- Front half of an upright rack power strip's case, 902 mm long. It carries the mains sockets and display, and closes both ends.
- Datum (mm): outer face y 0, centreline x 0, lower end z 0.
- Rear channel: 53.6 wide inside, walls from y 15, back from y 42.8 to 44; end notches 20 wide, 1.5 deep; M3 side screws at y 22, z 7, 402, 895.
- Snap-in inlet: z 874.5, cut-out 32.4 x 24.6. Snap-in outlets: z 128, 272, cut-out 36.4 x 29.6. Panel up to 1.5.
- Outlet blocks: z 59.5, 202, 350; bodies 48.8 x 98.6, side ledges 93.4 long, 2.4 deep; pull 50 N, push 60 N.
- Display module: z 506.5, 50.4 x 207.6, flush; M3 side screws at y 8.2, z 414, 591.
- Shield ears: 8 long, front at y 25, z 417.5, 537.5, 657.5.
- Earth strap: M4, x -15.5, z 894.
- Weld studs inside: M4 earth, x -12 and 12, z 815; tapped M3 for the meter board, x -18.5 and 18.5, z 621 and 781, and for the cable clip, x -9, z 838.
- 10,000 a year.

The many cut-outs and modest volume suit 1.2 mm DC01 steel, turret punched, bent to a 1.2 mm inside radius and powder coated. The studs are welded on before the coat. They, the tapped holes and the earth strap's 9.5 mm seat are masked, since powder insulates. At 53.2 mm wide it leaves 0.2 mm a side in the channel for two coats of powder.

The flat between the bends is 48.4 mm. Outlet blocks and display module are wider, so their four windows run through the bends, 2.6 mm deep. A bridge left down each window keeps the face in line on the brake and is broken out later.

The side flanges are 28 mm deep and overlap the channel by 13 mm. M3 collars drawn inward give 2.4 mm of thread. The folded ends stop 0.5 mm short of the channel, except for a 19.4 mm tongue that bears in its notch.

The weak spot is the 2.9 mm strip between the top block's window and the display's. Its strength under a 60 N push is to be tested.

CAD program (FreeCAD, mm):

```python
"""Cover."""

import math

import FreeCAD as App
import Part
from FreeCAD import Vector

LENGTH, WIDTH, DEPTH = 902, 56, 44
T, R = 1.2, 1.2  # sheet and inside bend radius
BEND = R + T
LAP = 0.2  # between sheets that are screwed together; two coats of powder take 0.12
COVER_W = WIDTH - 2 * (T + LAP)
COVER_D = 28  # flange inside the channel
END_GAP = 0.5  # round the folded ends
END_D, END_W = DEPTH - T - END_GAP, WIDTH - 2 * (T + END_GAP)
TONGUE_W = 19.4
NOTCH_D = 2.6  # of the windows that run through the bends
END_SLOT = 17  # through each end's bend
CASE_SCREW_Y, CASE_SCREW_Z = 22, (7, 402, 895)
FACE_SCREW_Y, FACE_SCREW_Z = 8.2, (414, 591)
SINK_D, SCREW_HOLE, COLLAR_H = 5.6, 3.9, 1.2  # each seat takes a serrated washer under the screw's head
BOND_AT = (-15.5, 894)  # M4 for the rack's bonding strap; a lug of 9.5 lies flat
INLET_Z, C19_Z = 874.5, (272, 128)
INLET_CUT, C19_CUT = (32.4, 24.6), (36.4, 29.6)
BANK_Z = (350, 202, 59.5)
BANK_CUT, BANK_NOTCH = (49.4, 99, 4.9), 94  # the window, and the length over which it takes the bends away
SHIELD_Z = 537.5
EAR_AT = (-120, 0, 120)
EAR_Y = 25
EAR_NOTCH = 8.6
FACE_Z, FACE_L = 506.5, 207.6
FACE_W = COVER_W - 2 * (T + LAP)
FACE_GAP = 0.3
SIDES = (1, -1)


def u_section(width, depth):
    x = width / 2
    flat = x - BEND
    outer, inner = BEND * math.sqrt(0.5), R * math.sqrt(0.5)

    def line(x1, y1, x2, y2):
        return Part.LineSegment(Vector(x1, y1, 0), Vector(x2, y2, 0)).toShape()

    def arc(x1, y1, x2, y2, x3, y3):
        return Part.Arc(Vector(x1, y1, 0), Vector(x2, y2, 0), Vector(x3, y3, 0)).toShape()

    return Part.Face(Part.Wire([
        line(-x, depth, -x, BEND),
        arc(-x, BEND, -flat - outer, BEND - outer, -flat, 0),
        line(-flat, 0, flat, 0),
        arc(flat, 0, flat + outer, BEND - outer, x, BEND),
        line(x, BEND, x, depth),
        line(x, depth, x - T, depth),
        line(x - T, depth, x - T, BEND),
        arc(x - T, BEND, flat + inner, BEND - inner, flat, T),
        line(flat, T, -flat, T),
        arc(-flat, T, -flat - inner, BEND - inner, -x + T, BEND),
        line(-x + T, BEND, -x + T, depth),
        line(-x + T, depth, -x, depth),
    ]))


def tray(width, length, side_depth, end_depth):
    """A face on y = 0 with four flanges and open corners."""
    side_l, end_l = length - 2 * BEND, width - 2 * BEND
    side_walls = u_section(width, side_depth).extrude(Vector(0, 0, side_l))
    side_walls.translate(Vector(0, 0, -side_l / 2))
    end_walls = u_section(length, end_depth).extrude(Vector(0, 0, end_l))
    end_walls.translate(Vector(0, 0, -end_l / 2))
    end_walls.rotate(Vector(0, 0, 0), Vector(0, 1, 0), 90)
    return side_walls.fuse(end_walls)


def window(width, height, *heights):
    """Cutters through the face, centred at the given heights."""
    return [
        Part.makeBox(width, NOTCH_D, height, Vector(-width / 2, 0, z - height / 2))
        for z in heights
    ]


cover = tray(COVER_W, LENGTH, COVER_D, END_D)
cover.translate(Vector(0, 0, LENGTH / 2))

# the flanges run out to the ends
walls = [
    Part.makeBox(T, COVER_D - BEND, LENGTH, Vector(s * (COVER_W - T) / 2 - T / 2, BEND, 0))
    for s in SIDES
]

# the ends close the case
for width, low, high in (
    (COVER_W - 2 * (T + END_GAP), BEND, END_D),
    (TONGUE_W, BEND, DEPTH),
    (END_W, COVER_D + END_GAP, END_D),
):
    for z in (0, LENGTH - T):
        walls.append(Part.makeBox(width, high - low, T, Vector(-width / 2, low, z)))

cover = cover.multiFuse(walls).removeSplitter()

cutters = (
    window(*INLET_CUT, INLET_Z)
    + window(WIDTH, FACE_L - 2 * BEND + 2 * FACE_GAP, FACE_Z)
    + window(FACE_W - 2 * BEND + 2 * FACE_GAP, FACE_L + 2 * FACE_GAP, FACE_Z)
    + window(WIDTH, BANK_NOTCH, *BANK_Z)
    + window(*C19_CUT, *C19_Z)
)
for block in window(*BANK_CUT[:2], *BANK_Z):
    corners = [e for e in block.Edges if abs(e.tangentAt(e.FirstParameter).y) > 0.9]
    cutters.append(block.makeFillet(BANK_CUT[2], corners))

for z in (0, LENGTH):
    cutters.append(
        Part.makeBox(END_SLOT, 2 * BEND, 2 * BEND, Vector(-END_SLOT / 2, -BEND, z - BEND))
    )
for at in EAR_AT:
    cutters.append(
        Part.makeBox(
            WIDTH,
            2 * (COVER_D - EAR_Y),
            EAR_NOTCH,
            Vector(-WIDTH / 2, EAR_Y, SHIELD_Z + at - EAR_NOTCH / 2),
        )
    )

for cutter in cutters:
    cover = cover.cut(cutter)

# screws in both side walls: M3 collars drawn inward, and countersinks
collars, holes = [], []
for s in SIDES:
    inward = Vector(-s, 0, 0)
    for z in CASE_SCREW_Z:
        at = Vector(s * COVER_W / 2, CASE_SCREW_Y, z)
        collars.append(Part.makeCylinder((3 + T) / 2, T + COLLAR_H, at, inward))
        holes.append(Part.makeCylinder(3 / 2, T + COLLAR_H, at, inward))
    for z in FACE_SCREW_Z:
        at = Vector(s * COVER_W / 2, FACE_SCREW_Y, z)
        holes.append(Part.makeCylinder(SCREW_HOLE / 2, T + COLLAR_H, at, inward))
        holes.append(
            Part.makeCone(SINK_D / 2, SCREW_HOLE / 2, (SINK_D - SCREW_HOLE) / 2, at, inward)
        )

at = Vector(BOND_AT[0], 0, BOND_AT[1])
collars.append(Part.makeCylinder((4 + T) / 2, T + COLLAR_H, at, Vector(0, 1, 0)))
holes.append(Part.makeCylinder(4 / 2, T + COLLAR_H, at, Vector(0, 1, 0)))

cover = cover.multiFuse(collars)
for hole in holes:
    cover = cover.cut(hole)

result = cover.removeSplitter()
Part.show(result)
```
